- The moving plate of a plotter's pen lift. It joins a ball-guided block to the pen holder.
- Datum: the arm's centre line at the head's middle, with the slide in its zero setting; x right, z up. It moves 6 mm down and 4 mm up from there.
- Guide block behind: four M3 threads, 3 mm deep, at x = ±7.5, z = 11 and 21; screws M3 x 8 with 0.5 mm washers.
- Pen holder in front: 18 wide, z -26 to 4, two M3 screws from behind at (±6, -13).
- A fixed 5 mm motor shaft at (0, 50) reaches through the plate's plane.
- A lifting roller is fixed at (15.5, 50), a spring's upper end at (-15.5, 50), and an M3 stop screw at (-15.5, -1).
- The paper is at z = -81.5. Keep 40 mm of hand room above it.
- Lifting force 2 N. 1,500 a year.

Forces are only about 2 N, so low weight and hole positions matter more than strength. A 5 mm cast acrylic plate, laser-cut, weighs about 30 g. Its thickness also suits the guide block: an M3 x 8 screw through 0.5 mm of washer and 5 of plate enters 2.5 mm of the 3 mm thread.

The plate is 56 x 96 mm. At the bottom of the stroke its lower edge is 44 mm above the paper.

The shaft stays at one height while the plate moves, so it needs a slot. Seen from the plate, the shaft's edges sweep from z = 43.5 to 58.5. The slot is 7 mm wide, 1 mm clear on each side, and runs from 32 to 60.

Roller and spring post screw into M2.5 threads on either side of it. All other screws pass through 3.6 mm holes, which leaves room to align the pen holder.

CAD program (CadQuery, mm):

```python
"""Slide plate, drawn flat as seen from the front: y here is the brief's z, and the back face lies at z = 0."""

import cadquery as cq

M2_5 = 2.5
M3_WIDE = 3.6
PLATE_T = 5
PLATE_R = 3
HEAD_W = 56
HEAD_H = 96
LIFT_Z = 50
WAY_L = 45
WAY_END = 7.5
WAY_Z = WAY_L / 2 - WAY_END  # middle of the block's guide rail, whose lower screw is at height 0
BLOCK_ACROSS = 15
BLOCK_ALONG = 10
PEN_DOWN, PEN_UP = -6, 4
BLOCK_Z = WAY_Z - (PEN_DOWN + PEN_UP) / 2
BLOCK_HOLES = [(i * BLOCK_ACROSS / 2, BLOCK_Z + k * BLOCK_ALONG / 2) for i in (-1, 1) for k in (-1, 1)]
SLIDE_LOW, SHAFT_SLOT_W, SHAFT_SLOT_L, SHAFT_SLOT_TOP = -31, 7, 28, LIFT_Z + 10
STUD_X = 15.5
STOP_Z = -1
VEE_SCREW_X = 6
HOLDER_Z = -13

SLIDE_TAPS = [(-STUD_X, LIFT_Z), (STUD_X, LIFT_Z)]
VEE_SCREWS = [(s * VEE_SCREW_X, HOLDER_Z) for s in (-1, 1)]

result = (
    cq.Workplane("XY")
    .center(0, SLIDE_LOW + HEAD_H / 2)
    .rect(HEAD_W, HEAD_H)
    .extrude(PLATE_T)
    .edges("|Z")
    .fillet(PLATE_R)
    .faces(">Z")
    .workplane(origin=(0, 0, 0))
    .pushPoints([(0, SHAFT_SLOT_TOP - SHAFT_SLOT_L / 2)])
    .slot2D(SHAFT_SLOT_L, SHAFT_SLOT_W, 90)
    .cutThruAll()
    .pushPoints([*BLOCK_HOLES, *VEE_SCREWS, (-STUD_X, STOP_Z)])
    .hole(M3_WIDE)
    .pushPoints(SLIDE_TAPS)
    .hole(M2_5)
)
```
